On this scooter the rider brakes by treading on the cover over the rear wheel. Your part is that cover.

The datum is its 6 mm pivot pin; x runs back along the deck's tail, z square to it. The tyre is 145 mm across and 30 mm wide with a round crown, centred at (81, -3). The deck's arms are 54 mm apart. Between them a tongue 26 mm wide ends 7 mm ahead of the pin, its top at z = 11; it is the stop for the released brake.

A curved steel strip does the rubbing: 26 mm wide, 1.2 mm thick, 66 mm long. Released, its underside runs from (13, 40) to (63, 83) on a 159 mm radius. It has a 4 mm hole near one end and a slot near the other. A return spring on the pin pushes forward on the cover's inside at z = 23, straight above the pin, and so lifts its back end.

Heel force is 300 N, and the swing is 8 degrees. Expect grit, water and a hot strip. 50,000 a year.

The cover needs curved walls, a tread and a firm hold on the strip, so it is injection moulded in PA6-GF30 round the strip itself. No rivets then stand in the tyre's way.

A pad backs the strip's whole face, and lips 1.2 mm thick cover about 3 mm of each long edge. The tyre's round crown rubs only the middle and clears them. In the mould, a pin and a key in the strip's hole and slot locate it, and two more pins press it down; they leave two small holes in the top.

The shell is 3 mm thick and about 53 mm wide at its skirts, so it swings between the arms. Twelve raised ribs give the heel a hold. The pivot holes are 6.25 mm, and even the full 300 N on the pin presses on the two walls with only 300 / (2 x 3 x 6) = 8 MPa. A notch 30 mm wide in the nose rests on the tongue when the brake is released.

The model, in CadQuery:

```python
"""Brake fender. The origin is the pivot pin, but x runs along the fender's chord: released, it rises toward the rear at 27.5 degrees (BRAKE_TILT) to the deck's tail."""

import cadquery as cq
from math import cos, degrees, radians, sin, tan

DECK_H = 22
TONGUE_W = 26
BRAKE_TILT = 27.5
BRAKE_START = (-19.4, 1.6, 45)
BRAKE_ARCS = ((164, 37.5), (76, 66))
BRAKE_W = 52.4
BRAKE_WALL = 3
SKIRT = ((15, -9), (28.5, 2), (43.5, 18), (63, 30), (85.5, 34.5), (109, 28), (126, 16), (135, 14), (146.5, 18))
TREADS, TREAD_FROM, TREAD_PITCH = (0, 1, 2, 3, 6, 7, 8, 9, 10, 13, 14, 15), 77, 5.5
LINER_W, LINER_T, LINER_FROM, LINER_L, LINER_DEPTH, LINER_LIP = 26, 1.2, 58, 68, 5, 3
LINER_PIN_D, LINER_HOLE_AT, LINER_SLOT_AT, LINER_SLOT_L, HOLD_DOWN_D, HOLD_DOWNS = 4, 62, 6.5, 7.5, 3, (12.5, 44)  # along the liner, clear of the tyre's rub
BRAKE_BORE = 6.25


def on_brake(distance):
    """A plane across the fender: x to its side, y out of its back."""
    x, z, heading = BRAKE_START
    for radius, angle in BRAKE_ARCS:
        turn = min(degrees(distance / radius), angle)
        x += radius * (sin(radians(heading)) - sin(radians(heading - turn)))
        z += radius * (cos(radians(heading - turn)) - cos(radians(heading)))
        heading -= turn
        distance -= radius * radians(turn)
    return cq.Plane((x, 0.0, z), (0, 1, 0), (cos(radians(heading)), 0.0, sin(radians(heading))))


def brake_path():
    first, second = [radius * radians(angle) for radius, angle in BRAKE_ARCS]
    stops = [on_brake(d).origin for d in (0, first / 2, first, first + second / 2, first + second)]
    p = [(stop.x, stop.z) for stop in stops]
    return cq.Workplane("XZ").moveTo(*p[0]).threePointArc(p[1], p[2]).threePointArc(p[3], p[4]).wire()


def brake_body(inset):
    w = BRAKE_W / 2 - inset
    h = 36 + inset
    corners = [(-w - 0.5, -h), (w + 0.5, -h), (w - 1.1, h), (1.1 - w, h)]
    section = (
        cq.Sketch()
        .push([(0, -75)])
        .circle(75 - inset)
        .reset()
        .polygon(corners + corners[:1], mode="i")
        .reset()
        .vertices(">Y")
        .fillet(10 - inset)
    )
    return cq.Workplane(on_brake(0)).placeSketch(section).sweep(brake_path(), transition="transformed")


def brake_edge():
    """All that lies below the fender's rim, from the side."""
    nose = (BRAKE_START[0] + 0.5, BRAKE_START[1] + 1)
    return (
        cq.Workplane("XZ", origin=(0, BRAKE_W, 0))
        .spline(SKIRT)
        .lineTo(200, SKIRT[-1][1])
        .lineTo(200, -80)
        .lineTo(-80, -80)
        .lineTo(-80, nose[1])
        .lineTo(*nose)
        .lineTo(-5, SKIRT[0][1])
        .close()
        .extrude(2 * BRAKE_W)
    )


def brake_notch():  # rests on the deck's tongue
    return (
        cq.Workplane()
        .box(30, TONGUE_W + 4, 30, centered=False)
        .translate((-30, -TONGUE_W / 2 - 2, DECK_H / 2 - 30))
        .rotate((0, 0, 0), (0, 1, 0), BRAKE_TILT)
    )


def along_liner(outline, beyond=0):
    """A section of the fender, turned on along its first arc."""
    radius = BRAKE_ARCS[0][0]
    return (
        cq.Workplane(on_brake(LINER_FROM - beyond))
        .polyline(outline)
        .close()
        .revolve(degrees((LINER_L + 2 * beyond) / radius), (0, -radius), (1, -radius))
    )


def on_liner(distance):
    """A place on the liner's underside: x along it, z toward its back."""
    radius, heading = BRAKE_ARCS[0][0], BRAKE_START[2]
    angle = (LINER_FROM + distance) / radius - radians(heading)
    back = cq.Vector(sin(angle), 0, cos(angle))
    centre = on_brake(0).toWorldCoords((0, -radius))
    return cq.Plane(centre + back * (radius - LINER_DEPTH), cq.Vector(cos(angle), 0, -sin(angle)), back)


def liner_pins():
    """What the mould leaves in the fender: its core's pin and key locate the liner, and two pins of its cavity press it on the core."""
    r = LINER_PIN_D / 2
    pins = (
        cq.Workplane("XZ", origin=on_liner(LINER_HOLE_AT).origin)
        .polyline([(0, -1), (r, -1), (r, LINER_T + 0.2), (r - 0.4, 2 * LINER_T), (0, 2 * LINER_T)])
        .close()
        .revolve(360, (0, 0), (0, 1))
    )
    pins = pins.union(cq.Workplane(origin=on_liner(LINER_SLOT_AT).origin).box(r, LINER_PIN_D, 4 * LINER_T))
    for at in HOLD_DOWNS:
        pins = pins.union(
            cq.Workplane(obj=cq.Solid.makeCone(HOLD_DOWN_D / 2, HOLD_DOWN_D / 2 + 0.3, 2 * LINER_DEPTH, on_liner(at).origin))
        )
    return pins


def make_brake_liner():
    """The steel that rubs on the tyre. The fender is moulded round its edges; a hole and a slot locate it in the mould."""
    w, low, high = LINER_W / 2, -LINER_DEPTH, LINER_T - LINER_DEPTH
    hole = cq.Workplane(origin=on_liner(LINER_HOLE_AT).origin).circle(LINER_PIN_D / 2).extrude(LINER_DEPTH, both=True)
    slot = cq.Workplane(on_liner(LINER_SLOT_AT)).slot2D(LINER_SLOT_L, LINER_PIN_D).extrude(LINER_DEPTH, both=True)
    return along_liner([(-w, low), (w, low), (w, high), (-w, high)]).cut(hole).cut(slot)


# it backs the liner, and its lips hold it
pad_low = -LINER_DEPTH - LINER_T
pad_half = LINER_W / 2 + 4
lip_half = LINER_W / 2 - LINER_LIP + 0.7
lean = 1 / tan(radians(60))
pad_side = [
    (pad_half, pad_low + 4.5),
    (pad_half - 4.5 * lean, pad_low),
    (lip_half, pad_low),
    (lip_half - LINER_T * lean, pad_low + LINER_T),
]
pad = pad_side + [(-x, y) for x, y in reversed(pad_side)]

tread = (
    cq.Workplane("XZ")
    .moveTo(43, 0)
    .circle(2.2)
    .revolve(42, (0, 0), (0, 1))
    .rotate((0, 0, 0), (0, 0, 1), 90 - 21)
    .translate((0, -44.3, 0))
)

brake = brake_body(0)
for k in TREADS:
    at = on_brake(TREAD_FROM + k * TREAD_PITCH)
    brake = brake.union(cq.Workplane(obj=tread.val().moved(at.location)))

brake = (
    brake.cut(brake_body(BRAKE_WALL).cut(along_liner(pad, 2)))
    .cut(brake_edge())
    .cut(brake_notch())
    .cut(make_brake_liner())
    .cut(liner_pins())
    .cut(cq.Workplane("XZ", origin=(0, BRAKE_W, 0)).circle(BRAKE_BORE / 2).extrude(2 * BRAKE_W))
)

result = brake
```
